The body cage of a small van-like vehicle stands on four legs of 25 mm square aluminium tube, and each leg needs a foot that bolts to the painted steel frame. The two rear legs stand 5.5 mm behind the line of their bolts, and a 5 mm brace beside each, reaching 40 mm inboard, also stands on the foot. Measured inboard from the leg's axis, the frame offers two M8 threads at 30.5 and 56.5 mm, in the flat top of a tube 40 mm wide that ends 11.5 mm outboard of the axis. When someone leans on the roof's edge with 500 N, 1.05 m up, the legs being 0.75 m apart, one leg is pulled upward with about 700 N. The cage may have to come off for repairs. 800 feet a year, exposed to damp.

The bolts can't sit under the leg, so the foot is a lever: 700 N x 30.5 mm = 21 N m at the nearer bolt. That spot is only 18 mm from the leg's weld, where heat softens the alloy to around 90 MPa. With 12 mm of thickness, the 31 mm left beside the hole sees 29 MPa. A 6 mm plate would reach 115 MPa and bend.

The leg is aluminium, so the foot must be too. 5052 welds well and resists damp without a coating, as long as the frame's paint keeps it off the steel. A plain laser-cut plate does the job: 81 x 40 mm, as wide as the frame's tube and flush with its end, with 2 mm corners. Two 9 mm holes give the M8 bolts half a millimetre all round, to take up what the cage has moved in welding.

The model, in build123d:

```python
"""Cage foot. x runs outboard from the vehicle's middle, and the leg's axis is at HOOP_X; y is 0 on the bolts' line, z on the frame's top."""

import math
from build123d import *

FRAME_W = 40
FOOT_BOLT_X, FOOT_T = (320, 346), 12
TUBE = 25
HOOP_X = 376.5
CLEARANCE = {3: 3.4, 4: 4.5, 5: 5.5, 6: 6.6, 8: 9, 10: 11, 4.8: 5.5}
CUT = Mode.SUBTRACT


def level(z):
    return Plane.XY.offset(z)


def outline(plane, corners):
    """A sketch through corners (u, v) or (u, v, radius)."""
    ends = []
    for before, corner, after in zip(corners[-1:] + corners[:-1], corners, corners[1:] + corners[:1]):
        p, radius = Vector(*corner[:2]), corner[2] if len(corner) > 2 else 0
        a, b = (Vector(*before[:2]) - p).normalized(), (Vector(*after[:2]) - p).normalized()
        half = math.radians(a.get_angle(b)) / 2
        run = radius / math.tan(half)
        ends.append((p + a * run, p + (a + b).normalized() * (radius / math.sin(half) - radius) if radius else None, p + b * run))
    with BuildSketch(plane) as sketch:
        with BuildLine():
            for (start, middle, end), following in zip(ends, ends[1:] + ends[:1]):
                if middle is not None:
                    ThreePointArc(start, middle, end)
                if (following[0] - end).length > 1e-6:
                    Line(end, following[0])
        make_face()
    return sketch.sketch


def rectangle(u0, u1, v0, v1, radius=0):
    return [(u0, v0, radius), (u1, v0, radius), (u1, v1, radius), (u0, v1, radius)]


def pad(plane, corners, depth, mode=Mode.ADD):
    extrude(outline(plane, corners), amount=depth, dir=plane.z_dir, mode=mode)


def block(x0, x1, y0, y1, z0, z1, radius=0, mode=Mode.ADD):
    pad(level(z0), rectangle(x0, x1, y0, y1, radius), z1 - z0, mode)


def rounds(plane, centres, diameter, depth, mode=Mode.ADD):
    with BuildSketch(plane) as sketch:
        with Locations(*centres):
            Circle(diameter / 2)
    extrude(sketch.sketch, amount=depth, dir=plane.z_dir, mode=mode)


def holes(plane, centres, diameter, depth):
    rounds(plane, centres, diameter, depth, CUT)


with BuildPart() as foot:
    block(FOOT_BOLT_X[0] - 13, HOOP_X + TUBE / 2 - 1, -FRAME_W / 2, FRAME_W / 2, 0, FOOT_T, 2)
    holes(level(0), [(x, 0) for x in FOOT_BOLT_X], CLEARANCE[8], FOOT_T)

result = foot.part
```
